- Purpose: carries the complete travel drive of a palletizer on the side of its floor beam, and comes off with it for service.
- Datum: the gearbox's output axis; y along the beam, z up.
- Beam wall: 8 mm plate with a window from y -84 to 348 and z -134 to 8, rising to z 82 between y -84 and 84.
- Inner face: gearbox with a 95 mm spigot 3 mm high and four M10 on 115 mm. The motor lies behind y 120 to 340, z -128 to 2; its plugs and heat need a way out.
- Outer face: a bearing guard with a 95 mm pilot 4 mm high, a 150 mm flange and six M8 on 134 mm, coaxial with the gearbox.
- Outer face: an end-stop block, 80 x 44 mm, at y 103, z 91, pushed along y with 15 kN.
- Belt pull: 6 kN along y, 51 mm outside the outer face.
- Room: y -119 to 390, z -163 to 133.
- 60 a year.

One plate has to hold gearbox, guard and end stop in line, so I cut it from 12 mm S235 by laser and then bore the centre. A single 95 mm bore takes the gearbox's spigot from one side and the guard's pilot from the other. Together they fill 7 of the 12 mm, and both parts share one axis.

The guard's flange covers the four gearbox screws, so these have button heads, 5.5 mm high, which sink into 6 mm deep counterbores. The guard's own six screws are tapped into the plate.

The outline follows the wall's window with a rim for eleven M8 screws. At about 17 kN each and a friction of 0.15 they hold 28 kN, against 15 kN from the end stop. Two 8 mm dowels, reamed together with the wall, bring the drive back to its place after service.

A 214 x 90 mm opening lies over the motor for its plugs and its heat.

The part in OpenSCAD (millimetres):

```openscad
// Doubler.
// z = 0 is its outer face. x runs along the beam from its end, and y up from the floor; the gearbox's axis stands at (127, 315).

$fn = 96;
eps = 0.01;

// ISO 273, medium
CLEAR_8 = 9;
CLEAR_10 = 11;
DOWEL_D = 8;

TRAVEL_BOX_CENTRES = 63;
TRAVEL_BOX_SPIGOT = 95;
TRAVEL_BOX_BOLTS = 115;
TRAVEL_PULLEY_Y = 127;
TRAVEL_PULLEY_Z = 315;

DOUBLER_T = 12;
DOUBLER_SINK = [18.5, 6];  // diameter, depth
DOUBLER_OUTLINE = [[14, 170], [50, 170], [64, 156], [504, 156], [504, 350], [284, 350], [284, 430], [14, 430]];
DOUBLER_SCREWS = [[28, 200], [28, 300], [28, 400], [110, 414], [250, 365], [370, 337], [490, 300], [490, 200], [370, 168], [240, 168], [110, 168]];
DOUBLER_DOWELS = [[28, 250], [490, 250]];
MOTOR_WINDOW = [214, 90];  // the motor's plugs stand out here, and its heat leaves
MOTOR_WINDOW_Y = 365;

// Points on a bolt circle.
function bolt_circle(d, count, start = 0) =
    [for (k = [0 : count - 1]) d / 2 * [cos(start + 360 * k / count), sin(start + 360 * k / count)]];

GUARD_SCREWS = bolt_circle(134, 6);

// Holes right through the plate, along z.
module drill(points, d) {
    for (p = points)
        translate([p[0], p[1], -eps])
            cylinder(d = d, h = DOUBLER_T + 2 * eps);
}

// Holes from the outer face, depth deep.
module bore(points, d, depth) {
    for (p = points)
        translate([p[0], p[1], -eps])
            cylinder(d = d, h = depth + eps);
}

// Rounds the inner corners, then the outer ones.
module rounded(r) {
    offset(r = r) offset(delta = -r)
        offset(r = -r) offset(delta = r)
            children();
}

module doubler() {
    bolts = bolt_circle(TRAVEL_BOX_BOLTS, 4, 45);
    difference() {
        linear_extrude(DOUBLER_T)
            difference() {
                rounded(6) polygon(DOUBLER_OUTLINE);
                translate([MOTOR_WINDOW_Y, TRAVEL_PULLEY_Z - TRAVEL_BOX_CENTRES])
                    offset(r = 6) offset(delta = -6)
                        square(MOTOR_WINDOW, center = true);
            }
        translate([TRAVEL_PULLEY_Y, TRAVEL_PULLEY_Z, 0]) {
            drill([[0, 0]], TRAVEL_BOX_SPIGOT);  // takes the spigot of the size 63 worm gearbox and the guard's pilot, so that both lie on one axis
            drill(bolts, CLEAR_10);
            bore(bolts, DOUBLER_SINK[0], DOUBLER_SINK[1]);
            drill(GUARD_SCREWS, 8);
        }
        drill(DOUBLER_SCREWS, CLEAR_8);
        drill(DOUBLER_DOWELS, DOWEL_D);
    }
}

doubler();
```
